Job: cover one end of a stator tooth so a coil can be wound over it, and guide the wire to its terminals. Both ends of all twelve teeth get one, 1.44 million a year.

Datum: motor axis for x (along the tooth), tooth middle for y, stack end for z. The tooth is 4.2 wide from x = 14 to 24.3, with a shoe inside that, down to a 26.2 bore. Film liners 0.15 thick stand 0.9 out of the stack along the tooth's sides. The coil is 0.67 mm wire, up to 3.6 deep at the yoke and 1.3 at the shoe.

At one end of the stack two square pins, 0.64 by 6.5 long, stand at x = 25.3, y = ±3.3, from z = 0.9. A flat circuit ring rests at z = 5.6 and is soldered to them. The housing starts at radius 26.9, the next tooth is 30° round. Resin is poured over everything; class B, 130 °C.

The wire bends round this part, and solder heat reaches it through the pins, so it is moulded in PBT with 30% glass, flame-retardant grade.

The saddle is as wide as the tooth and 1.8 mm high. Its lower 0.9 mm is straight, for the liners to lie against, and above that the edges are rounded at R0.9 for the wire. An inner cheek 4.2 mm high follows the shoe and holds the coil, which is 3.1 mm high there.

The outer fence rises to 5.6 mm. The coil reaches 5.4 mm, so the circuit ring rests on the fence and not on the wire. Gaps 1 mm wide beside the middle post let the 0.67 mm wire through to the pins.

Each pin has a round 0.8 mm hole; the pin is 0.86 mm across its corners, so only these bite. Everything draws off one flat foot without slides; cheek and fence have 0.6° of taper. The same moulding serves both ends.

The part in CadQuery (millimetres):

```python
"""Bobbin."""

import math
import cadquery as cq

RIB_DRAFT = 0.6
TEETH = 12
SLOT_ANGLE = 180 / TEETH  # from a tooth to the middle of the next slot
STATOR_BORE = 26.2
SLOT_MOUTH, SHOE_TIP, SHOE_ROOT = 1.8, 13.6, 14
TOOTH_W = 4.2
TOOTH_END = 24.3
FILM_OUT = 0.9
SADDLE_H = 1.8
CHEEK_BORE, CHEEK_H = STATOR_BORE + 0.2, 4.2
FENCE_T, FENCE_H, FENCE_W, FENCE_POST = 1.2, 5.6, 12.2, 2.2  # the bobbin's outer wall, which carries the connection ring
PIN_SEAT = 0.8
PIN_FLOOR, PIN_AT = 0.9, (25.3, 3.3)  # its place along and beside the tooth
PIN_BLOCK = (2.1, 2.4, 3.4)
PINS = [(PIN_AT[0], side * PIN_AT[1]) for side in (-1, 1)]


def in_slot(radius, aside=0):
    """A point on the middle line of the slot beside a tooth that points along x, or so far aside of it toward that tooth."""
    angle = math.radians(SLOT_ANGLE)
    return (radius * math.cos(angle) + aside * math.sin(angle), radius * math.sin(angle) - aside * math.cos(angle))


SHOE_EDGE = in_slot(SHOE_TIP, SLOT_MOUTH / 2)
TOOTH_ROOT = (SHOE_ROOT, TOOTH_W / 2)


def bobbin_body():
    """One end of a pole's bobbin, on z = 0; the slot liners stand round its foot. The wire goes in and out beside the pins' blocks."""
    wing = FENCE_W / 2 - PIN_AT[1] - PIN_BLOCK[1] / 2
    body = (
        cq.Workplane("YZ", origin=(SHOE_ROOT - 0.2, 0, 0))
        .center(0, SADDLE_H / 2)
        .rect(TOOTH_W, SADDLE_H)
        .extrude(TOOTH_END - SHOE_ROOT + 0.4)
        .edges("|X and >Z")
        .fillet(SADDLE_H - FILM_OUT)
    )

    # the inner cheek follows the shoe
    bore_edge = in_slot(math.sqrt((CHEEK_BORE / 2) ** 2 - (SLOT_MOUTH / 2) ** 2), SLOT_MOUTH / 2)
    side = [bore_edge, SHOE_EDGE, TOOTH_ROOT]
    cheek = (
        cq.Workplane("XY")
        .polyline([(x, -y) for x, y in side] + side[::-1])
        .threePointArc((CHEEK_BORE / 2, 0), (bore_edge[0], -bore_edge[1]))
        .close()
        .extrude(CHEEK_H, taper=RIB_DRAFT)
    )
    body = body.union(cheek)

    for length, width, height, places in (
        (FENCE_T, FENCE_W, SADDLE_H, [0]),
        (FENCE_T, FENCE_POST, FENCE_H, [0]),
        (*PIN_BLOCK, [y for _, y in PINS]),
        (FENCE_T, wing + 0.1, FENCE_H, [side * (FENCE_W - wing - 0.1) / 2 for side in (-1, 1)]),
    ):
        body = body.union(
            cq.Workplane("XY")
            .pushPoints([(TOOTH_END + length / 2, y) for y in places])
            .rect(length, width)
            .extrude(height, taper=RIB_DRAFT)
        )
    return body


pin_seats = (
    cq.Workplane("XY", origin=(0, 0, PIN_FLOOR))
    .pushPoints(PINS)
    .circle(PIN_SEAT / 2)
    .extrude(PIN_BLOCK[2])
)
bobbin = bobbin_body().cut(pin_seats)

result = bobbin
```
